Each arm of a greeting robot hangs on a shaft through the torso's side. One design must serve both arms, 2,000 pieces a year.

Positions run outward from the frame's outer face.
- Bearings 20 x 32 x 7 at -2 to 5 and 44 to 51. Their housing ends at 51.
- Arm: seat at 63, four M4 screws on a 32 mm circle, 16.2 mm centring hole. The cover round this end has a 57 mm hole.
- Inward, from -5 to -33.5: a slipping clutch, an M20 x 1 nut and a ring with the same thread. The clutch's two plates have a flat in their bore, 8.15 from the axis, and must turn with the shaft.
- Stop: a 6 mm dowel, 22 from the axis, reaches into a slot in the housing's end. Seen from outside it sits 20 degrees to one side of the top for the right arm, to the other for the left.
- Two thin light leads pass along the axis.

A visitor's pull bends the shaft with 40 N m. The clutch slips at 6 N m.

Bending decides the section, and it peaks at the outer bearing. A 20 mm shaft with a 10 mm bore for the leads has a modulus of 736 mm³, so 40 N m gives 54 MPa. That is low for steel, so I choose free-cutting 11SMnPb30 and turn the shaft from bar, flange included.

- A shoulder of 23.5 mm, 1 mm long, touches only the bearing's inner ring and keeps the flange off the housing.
- The flange is 54 across and 11 thick. This gives the pressed dowel 11 mm of hold and the M4 screws ample thread, and it turns freely in the 57 mm cover hole.
- A 16 mm pilot, 2.5 long, centres the arm.
- Two dowel holes are reamed, 40 degrees apart. Each arm uses one, so a single part serves both sides.
- A 2 mm deep flat from -34 to -4 drives the clutch plates, and M20 x 1 runs from -34 to -21.

The shaft is blackened.

CAD program (CadQuery, mm):

```python
"""Shoulder shaft."""

import math
import cadquery as cq

SHOULDER_RANGE = (-20, 60)
THIN = 2.5  # length of the pilot
ARM_INNER_X = 215
FRAME_X = 150
FRAME_T = 2
PIN_D = 6
SHOULDER_BORE = 20
SHOULDER_RING_D = 23.5
SHOULDER_LENGTH = 51
SHOULDER_FLANGE_D, SHOULDER_FACE, SHOULDER_PILOT_D, SHOULDER_WAY_D = 54, ARM_INNER_X - FRAME_X - FRAME_T, 16, 10
SHOULDER_END = -34
SHOULDER_FLAT = 8
SHOULDER_PIN_R = 22
ARM_PCD = 32


def polar(radius, angle):
    return radius * math.cos(math.radians(angle)), radius * math.sin(math.radians(angle))


def chamfered(d, start, end, edge=0.5):
    """The outside of a plain round, from start to end, as (diameter, z)."""
    return [(d - 2 * edge, start), (d, start + edge), (d, end - edge), (d - 2 * edge, end)]


def shaft_profiles(end, d, ring_d, length, flange_d, face, pilot_d, way_d):
    """(outside, bore) of a hollow shaft with a flange and a pilot."""
    top = face + THIN
    outside = [(d - 2, end), (d, end + 1), (d, length), (ring_d, length), (ring_d, length + 1), *chamfered(flange_d, length + 1, face), (pilot_d, face), (pilot_d, top - 0.5), (pilot_d - 1, top)]
    return outside, [(way_d + 2, end), (way_d, end + 1), (way_d, top - 1), (way_d + 2, top)]


SHOULDER_SHAFT = shaft_profiles(SHOULDER_END, SHOULDER_BORE, SHOULDER_RING_D, SHOULDER_LENGTH, SHOULDER_FLANGE_D, SHOULDER_FACE, SHOULDER_PILOT_D, SHOULDER_WAY_D)
SHOULDER_PINS = [polar(SHOULDER_PIN_R, 90 - side * sum(SHOULDER_RANGE) / 2) for side in (1, -1)]  # for the right arm, for the left
SHOULDER_FLAT_END = -4

shaft = (
    cq.Workplane("XZ")
    .polyline([(d / 2, z) for d, z in SHOULDER_SHAFT[0] + SHOULDER_SHAFT[1][::-1]])
    .close()
    .revolve(360, (0, 0, 0), (0, 1, 0))
)

# drives the clutch plates
flat = (
    cq.Workplane("XY", origin=(0, 0, SHOULDER_END))
    .center(0, SHOULDER_FLAT + 2)
    .rect(20, 4)
    .extrude(SHOULDER_FLAT_END - SHOULDER_END)
)

flange = cq.Workplane("XY", origin=(0, 0, SHOULDER_LENGTH + 1))
flange_t = SHOULDER_FACE - SHOULDER_LENGTH - 1
bolt_holes = flange.polarArray(ARM_PCD / 2, 45, 360, 4).circle(4 / 2).extrude(flange_t)
pin_holes = flange.pushPoints(SHOULDER_PINS).circle((PIN_D - 0.02) / 2).extrude(flange_t)

result = shaft.cut(flat).cut(bolt_holes).cut(pin_holes)
```
